- The underside of a folding support leg on a demolition machine. It joins the leg's two sides and carries the foot.
- Datum: the leg's pivot axis; x runs along the leg, y upward.
- The sides' inner faces are 112 mm apart. Their lower edges run at about y −55 to x 521, then rise at 22° to (620, −15).
- The foot's upper face, 70 mm in diameter, is centred at (576, −28) and tilted up by 22°, so that it lies nearly flat when the leg is down. One M12 screw passes through its centre.
- A cylinder boss of 55 mm diameter crosses the leg at (525, 0). In a gap at its middle turns the cylinder's eye, 66 mm in diameter and 40 mm wide.
- When the leg is folded, the cylinder lies between the sides. Its collar, 95 mm in diameter, then reaches down to y −42 at about x 459.
- The foot pushes up with 10 kN.
- Wet rubble; 600 a year.

One bent plate can be both the leg's lower flange and the seat for the foot, which saves a joint just where the load comes in. It is 6 mm S355, laser-cut 112 mm wide to fit between the sides.

The plate runs straight at y −50 and bends up by 22° at x 520. That lets the foot bear squarely. It sits about 5 mm inside the sides' edges, which leaves a ledge for the outer weld. Its top stays 11 mm clear of the cylinder boss and 5 mm clear of the eye. The folded cylinder's collar comes closest, with just under 2 mm to spare, so the plate must not be set higher or thickened upward.

The foot loads the plate 21 mm from each side. With welded edges the moment is 5,000 N × 21 × 91 / 112 = 85 Nm. Counting only 70 mm of plate, that gives 203 MPa against a yield of 355. On rubble the foot can stand on one edge. All 10 kN then come in 21 mm from one side, and the moment there is 10,000 N × 21 × (91 / 112)² = 139 Nm. From the foot's edge the load spreads over only about 2 × 21 = 42 mm of the welded edge, which gives 550 MPa. So as drawn, the plate yields beside the foot. It must be cut from S700MC instead, with a yield of 700, in the same 6 mm. The 13.5 mm hole only passes the screw that keeps the foot on.

The part in CadQuery (millimetres):

```python
"""Leg belly."""

import math
import cadquery as cq


def polar(length, angle):
    """A point of a plane mechanism, as x + yj."""
    a = math.radians(angle)
    return complex(length * math.cos(a), length * math.sin(a))


def xy(p):
    return p.real, p.imag


CLEAR = {4: 4.5, 5: 5.5, 6: 6.6, 8: 9, 10: 11, 12: 13.5, 16: 17.5}
LEG_T = 6
LEG_IN = 56
LEG_KINK, SOLE_ANGLE, SOLE_L = 520 - 50j, 22, 106
FOOT_AT = LEG_KINK + polar(60, SOLE_ANGLE)
BEND_R = 2.5 * LEG_T

sole_end = LEG_KINK + polar(SOLE_L, SOLE_ANGLE)
inner_kink = LEG_KINK + polar(LEG_T / math.cos(math.radians(SOLE_ANGLE / 2)), 90 + SOLE_ANGLE / 2)

belly = (
    cq.Workplane("XY")
    .polyline([
        (30, LEG_KINK.imag),
        xy(LEG_KINK),
        xy(sole_end),
        xy(sole_end + polar(LEG_T, SOLE_ANGLE + 90)),
        xy(inner_kink),
        (30, LEG_KINK.imag + LEG_T),
    ])
    .close()
    .extrude(LEG_IN, both=True)
    .edges(cq.selectors.NearestToPointSelector((*xy(LEG_KINK), 0)))
    .fillet(BEND_R + LEG_T)
    .edges(cq.selectors.NearestToPointSelector((*xy(inner_kink), 0)))
    .fillet(BEND_R)
)

foot_plane = cq.Plane(
    origin=(*xy(FOOT_AT), 0),
    xDir=(0, 0, 1),
    normal=(*xy(polar(1, SOLE_ANGLE + 90)), 0),
)
belly = belly.cut(
    cq.Workplane(foot_plane).circle(CLEAR[12] / 2).extrude(2 * LEG_T, both=True)
)

result = belly
```
